Fog rises from a basin through this chamber into three pipes on its lid; a fan inside drives it, and the chamber lifts off for cleaning. From the robot's flank, the chamber's middle along it and the floor: it stands at 503 mm on a collar, 120 × 220 mm outside, whose spigot (113.2 × 213.2 mm, 8 mm high) carries a foam cord standing 1.25 mm proud; the lid lies at 829 mm. The fan, 80 mm square with M4 screws on a 71.5 mm pitch, draws air through the wall nearest the robot, 50 mm behind the middle at 720 mm. A brace holds the rear end with M4 screws 27 mm out, at 750 and 810 mm, and an M12 socket sits in the front end 26 mm out at 595 mm. The inside is always wet; 100 a year.

Constant wet and a lid to be cemented on both point to PVC. A sawn piece of duct, 120 × 220 mm with 3 mm walls, stands flush on the collar and leaves 0.4 mm round its spigot. It is 326 mm high.

The lower mouth has to slide over the foam cord without tearing it. A router opens it by 1.2 mm on each side, at 30° to the wall. The mouth then starts just wider than the free cord and squeezes it as the chamber comes down.

For the fan I drill thirty 8 mm holes in two rings, not one large opening. They keep a finger off the blades, which turn 8.5 mm behind the wall's outer face: ISO 13857 asks 80 mm behind a round 11 mm hole, but only 5 mm behind one of 8 mm. Twelve holes lie on a radius of 22 mm and eighteen on 33 mm, so that they clear the fan's 32 mm hub. Its struts cover part of the holes' 15 cm² and leave about 13 cm² for the air. Four 4.5 mm holes round them take its screws.

Two more 4.5 mm holes in the rear end meet the brace, near the top, where the pipes pull hardest. The socket has a 12.3 mm hole in the front end.

The part in OpenSCAD (millimetres):

```openscad
// Mist chamber. x runs from its middle toward the robot, whose flank is at x = 60; y runs from its middle to the rear, z up from the floor.

$fn = 96;
eps = 0.01;

clear_m4 = 4.5;  // ISO 273 medium
gland_d = 12;
tower_w = 120;
tower_l = 220;
tower_r = 16;
tower_wall = 3;
tower_z = [503, 829];  // collar, lid
angle_holes = [[27, -30], [27, 30]];  // out from the robot's flank, up from the brace's middle
fan_at = [50, 720];
fan_hole_pitch = 71.5;
fan_holes = [for (u = [-1, 1], v = [-1, 1]) [u, v] * fan_hole_pitch / 2];
lead_in = 1.2;  // in the chamber's mouth
lead_in_angle = 30;
brace_z = 780;
fan_socket_at = [34, 595];

function circle_of(radius, count, start = 90) =
    [for (k = [0 : count - 1]) let (a = start + 360 * k / count) radius * [cos(a), sin(a)]];

function shifted(points, by) = [for (p = points) p + by];

function angle_bolts(height) = [for (p = angle_holes) [tower_w / 2 - p[0], height + p[1]]];

module tower_outline(inset = 0) {
    offset(r = tower_r - inset)
        square([tower_w - 2 * tower_r, tower_l - 2 * tower_r], center = true);
}

// Cutters through a wall that lies between z = 0 and z = tower_wall
module holes(d, points) {
    for (p = points)
        translate([p[0], p[1], -eps])
            cylinder(d = d, h = tower_wall + 2 * eps);
}

module robot_flank() {
    translate([tower_w / 2 - tower_wall, 0, 0]) rotate([90, 0, 90]) children();
}

module rear_wall() {
    translate([0, tower_l / 2, 0]) rotate([90, 0, 0]) children();
}

module front_wall() {
    translate([0, -tower_l / 2 + tower_wall, 0]) rotate([90, 0, 0]) children();
}

module mouth() {
    r = tower_r - tower_wall + lead_in;
    slope = tan(lead_in_angle);
    hull()
        for (x = [-1, 1], y = [-1, 1])
            translate([x * (tower_w / 2 - tower_r), y * (tower_l / 2 - tower_r), -eps])
                cylinder(r1 = r + eps * slope, r2 = r - 2 * lead_in * slope, h = 2 * lead_in + eps);
}

module chamber() {
    height = tower_z[1] - tower_z[0];
    difference() {
        translate([0, 0, tower_z[0]])
            linear_extrude(height) tower_outline();
        translate([0, 0, tower_z[0] - 1])
            linear_extrude(height + 2) tower_outline(tower_wall);
        translate([0, 0, tower_z[0]]) mouth();
        robot_flank() {
            holes(clear_m4, shifted(fan_holes, fan_at));
            holes(8, shifted(concat(circle_of(33, 18), circle_of(22, 12)), fan_at));  // air inlet; wider holes would let a finger reach the blades
        }
        rear_wall() holes(clear_m4, angle_bolts(brace_z));
        front_wall() holes(gland_d + 0.3, [fan_socket_at]);
    }
}

chamber();
```
